This removable panel closes the nose of a floor robot. Datum: floor under the drive axle, x rearward, z up.

- It fills an arch in a 3.8 mm thick cover: ±150 wide at z 236, ±92 at z 662, flush with a skin at x −421 (z 240), −393 (z 450) and −361 (z 650).
- A chassis plate with its underside at z 239 has M4 threads at (−402, ±48), reached from below.
- Four ultrasonic heads in 19.4 mm rubber sleeves look out square to the skin at z 411, y ±50 and ±76.
- A floor camera sits at (−347.5, 0, 643), looking forward and 50 degrees down. The panel carries its bracket by two screws at (−328.5, ±30, 630).

Light knocks, wiping. 1,500 a year.

The camera sets the shape. A slot in a plain upright skin would face forward, not down. So I sink a scoop, up to 18 mm deep, into the panel's upper half. Its top forms a brow, and a slot of 62 x 7 mm in that slope faces the floor as the camera does. Two 6 mm bosses behind take the bracket's screws.

Two tongues at the top hook behind the cover, and two lugs at the foot go under the chassis plate. The panel is pushed in, lifted 8 mm and held by two screws.

The tongues keep the panel's top from coming forward, but not from going in. By themselves the two lugs, each 20 x 2.7 mm where they leave the chassis plate, would take all the bending, and 5 N on the brow, 400 mm above them, would bring them to 40 MPa, where ABS yields. So I ask the cover's designer for two ribs behind the tongues, at y ±38, 16 mm wide and 3 mm thick, that hang 11 mm from the cover's top down to z 663. Their front faces are at x −346.6, 0.5 mm clear of the tongues' backs. The tongues pass under the cover's edge as the panel is pushed in, and rise between it and the ribs as it is lifted. Without these ribs the panel does not stand knocks or wiping.

With them, a knock of 50 N on the brow puts 24 N on each tongue. At 7 mm from the tongue's root, 18 x 2.4 mm, that gives 24 x 7 / 17.3 = 10 MPa. At a rib's lower end it gives 24 x 11 / 24 = 11 MPa, where the cover's PP yields at about 30.

It is ABS, 3 mm thick, injection moulded and drawn forward. The tongues narrow toward their tips at 7 degrees, because the mould's halves shut against each other there. The 19 mm sensor holes stand square to a curved skin, so they are drilled afterwards; they grip the sleeves with 0.4 mm of squeeze.

The part in CadQuery (millimetres):

```python
"""Front panel."""

import math
import cadquery as cq

WALL = 3
SHELL_WALL = 3.8
SEAM = 1
SHUT_OFF = 7  # degrees of draft where a mould's halves shut on each other
LEFT, RIGHT = -1, 1
SIDES = (LEFT, RIGHT)
HULL = [(40, -432, 247, 288, -250, 0.08, 0.76), (240, -421, 237, 282, -212, 0.08, 0.70), (450, -393, 217, 270, -166, 0.09, 0.61),
        (650, -361, 196, 249, -125, 0.12, 0.51), (850, -328, 160, 225, -90, 0.17, 0.42)]
CHIN_Z = 236
PANEL_FOOT, PANEL_TOP, PANEL_CORNER = (150, CHIN_Z), (92, 662), 22
SCOOP_SIDES = [(480, 88), (646, 69)]
SCOOP_TOP, SCOOP_FOOT, SCOOP_DEPTH, SCOOP_BLEND, SCOOP_BROW = 650, 440, 22, 18, 20
BROW_SLOT, BROW_SLOT_Z = (62, 7), 641
PANEL_LUGS, PANEL_TONGUES_Y = [(-402, -48), (-402, 48)], (-38, 38)
EYE_BOSSES = (-328.5, 30, 630)
SONAR_HOLE = 19
FINE_PILOT = 2.3
DECK_Z = 239


def through(rows, x):
    """The sizes at x on the smooth curve through the rows."""
    weights = [math.prod((x - b[0]) / (a[0] - b[0]) for b in rows if b is not a) for a in rows]
    return [sum(w * r[i] for w, r in zip(weights, rows)) for i in range(1, len(rows[0]))]


def ease(t):
    t = min(max(t, 0), 1)
    return t * t * (3 - 2 * t)


def oval(turn, nose, tail, half, waist, front, rear):
    """A point of a plan outline, at an angle from the nose. Fullness 0 is an ellipse, 1 has nearly square corners."""
    c, s = -math.cos(math.radians(turn)), math.sin(math.radians(turn))
    length, full = (waist - nose, front) if c < 0 else (tail - waist, rear)
    u, v = abs(c) / length, abs(s) / half
    r = (1 - full) / math.hypot(u, v) + full * (u ** 6 + v ** 6) ** (-1 / 6)
    return waist + r * c, r * s


def ring(points, turns):
    steps = [float(t) for t in [*turns, turns[0] + 360]]
    return cq.Wire.assembleEdges([cq.Edge.makeSpline(points, periodic=True, parameters=steps)])


def lofted(grid, inset, turns):
    """A smooth solid through the rings of a grid, moved inward square to its skin."""
    rings = []
    for k, row in enumerate(grid):
        flat = (row[2 * len(row) // 3] - row[0]).cross(row[len(row) // 3] - row[0])
        rises = [flat] * len(row) if k in (0, len(grid) - 1) else [b - a for a, b in zip(grid[k - 1], grid[k + 1])]
        rings.append([p + (row[(i + 1) % len(row)] - row[i - 1]).cross(rises[i]).normalized() * inset for i, p in enumerate(row)])
    return cq.Solid.makeLoft([ring(r, turns) for r in rings])


def scoop_at(z, turn):
    """The hull, with the scoop of the front panel."""
    x, y = oval(turn, *through(HULL, z))
    half = through(SCOOP_SIDES, z)[0]
    depth = SCOOP_DEPTH * ease((z - SCOOP_FOOT) / (SCOOP_TOP - SCOOP_FOOT) * 0.8)
    inside = ease((half - abs(y)) / SCOOP_BLEND) * ease((SCOOP_TOP - z) / SCOOP_BROW) * (x < HULL[0][4])
    return cq.Vector(x + depth * inside, y, z)


def both_sides(turns):
    """Angles round the hull from the tail, for a list of angles from nose to tail."""
    return [-t for t in turns[:0:-1]] + list(turns[:-1])


def hull(inset=0.0):
    """The body's outer solid at the nose, or one that lies inset under its skin."""
    turns = both_sides([0, 4, 7, 9, *[10.5 + 1.2 * k for k in range(11)], 24, 27, 32, 39, 48, 60, 80, 105, 130, 155, 180])
    grid = [[scoop_at(z, t) for t in turns] for z in range(202, 691, 8)]
    return cq.Workplane(obj=lofted(grid, inset, turns))


def seat(z, y):
    """The plane that touches the nose at a height and a y; its z points outward."""
    low, high = 0, 80
    for _ in range(30):
        turn = (low + high) / 2
        low, high = (turn, high) if scoop_at(z, turn).y < abs(y) else (low, turn)
    turn = math.copysign(turn, y)
    along = scoop_at(z, turn + 0.5) - scoop_at(z, turn - 0.5)
    return cq.Plane(scoop_at(z, turn), along, (scoop_at(z + 2, turn) - scoop_at(z - 2, turn)).cross(along))


def panel_arch(grow=0.0):
    """An arch of the front view with leaning sides, from (half width, z) at its foot and top, pushed along x."""
    foot, top = PANEL_FOOT, PANEL_TOP
    lean = (foot[0] - top[0]) / (top[1] - foot[1])
    half = [(foot[0] + grow + 70 * lean, foot[1] - 70), (top[0] + grow, top[1] + grow)]
    return (
        cq.Workplane("YZ", origin=(-480, 0, 0))
        .polyline(half + [(-y, z) for y, z in half[::-1]]).close()
        .extrude(180)
        .edges("|X").fillet(PANEL_CORNER + grow)
    )


def lug(x, y, z, length, width, thickness):
    """A moulded tongue that runs ahead from a screw's seat to the wall, and hangs under the seat."""
    grow = length * math.tan(math.radians(0.7))
    ends = [(-8, width / 2, thickness - grow * 8 / length), (length, width / 2 + 2, thickness + grow)]
    return cq.Solid.makeLoft(
        [cq.Wire.makePolygon([cq.Vector(x - u, y + w, z), cq.Vector(x - u, y - w, z),
                              cq.Vector(x - u, y - w, z - t), cq.Vector(x - u, y + w, z - t)], close=True) for u, w, t in ends],
        True,
    )


def tongue_corner():
    """Where the front panel's tongues turn up behind the shell, as (x, z)."""
    return seat(PANEL_TOP[1], 50).origin.x + SHELL_WALL + 2.7, PANEL_TOP[1] - SEAM / 2 - 1.25


def tongue_plan(y):
    """A tongue narrows from its root to its tip."""
    x, z = tongue_corner()
    half = [(x + u, 10 - (u + 12) * math.tan(math.radians(SHUT_OFF))) for u in (-40, 2)]
    outline = [(u, y + w) for u, w in half] + [(u, y - w) for u, w in half[::-1]]
    return cq.Workplane("XY", origin=(0, 0, z - 2)).polyline(outline).close().extrude(42)


DOWN = cq.Vector(0, 0, -1)
AHEAD = cq.Vector(-1, 0, 0)

eye_x, eye_y, eye_z = EYE_BOSSES
eye_bosses = [cq.Vector(eye_x, s * eye_y, eye_z) for s in SIDES]

panel = (
    hull()
    .intersect(panel_arch(-SEAM / 2))
    .cut(hull(WALL))
    .cut(cq.Workplane("XY", origin=(-250, 0, 100)).box(500, 600, CHIN_Z - 100, centered=(True, True, False)))
)

# two tongues go behind the shell, two lugs under the main plate
x, z = tongue_corner()
hook = (
    cq.Workplane("XZ")
    .polyline([(x - 12, z - 1.4), (x + 1.2, z - 1.2), (x + 1.2, z + 7), (x - 1.2, z + 7.1), (x - 1.2, z + 1.2), (x - 12, z + 1)])
    .close()
    .extrude(100, both=True)
)
fittings = [hook.intersect(tongue_plan(y)) for y in PANEL_TONGUES_Y]
fittings += [lug(px, py, DECK_Z, 25, 18, 2.6) for px, py in PANEL_LUGS]
fittings += [cq.Solid.makeCone(3, 3 + 30 * math.tan(math.radians(1)), 30, p, AHEAD) for p in eye_bosses]

# bosses and tongues end in the wall
within = hull(1.1)
for fitting in fittings:
    panel = panel.union(within.intersect(fitting))

for p in eye_bosses:
    panel = panel.cut(cq.Solid.makeCylinder(FINE_PILOT / 2, 14.5, p, AHEAD))

panel = panel.cut(cq.Workplane("YZ", origin=(-380, 0, BROW_SLOT_Z)).slot2D(*BROW_SLOT).extrude(60))

# where the ultrasonic heads sit, in pairs
for y in (-76, -50, 50, 76):
    head = seat(411, y)
    panel = panel.cut(cq.Solid.makeCylinder(SONAR_HOLE / 2, 10, head.origin + head.zDir * 2, head.zDir * -1))

for px, py in PANEL_LUGS:
    panel = panel.cut(cq.Solid.makeCylinder(4.5 / 2, 4, cq.Vector(px, py, DECK_Z), DOWN))

result = panel
```
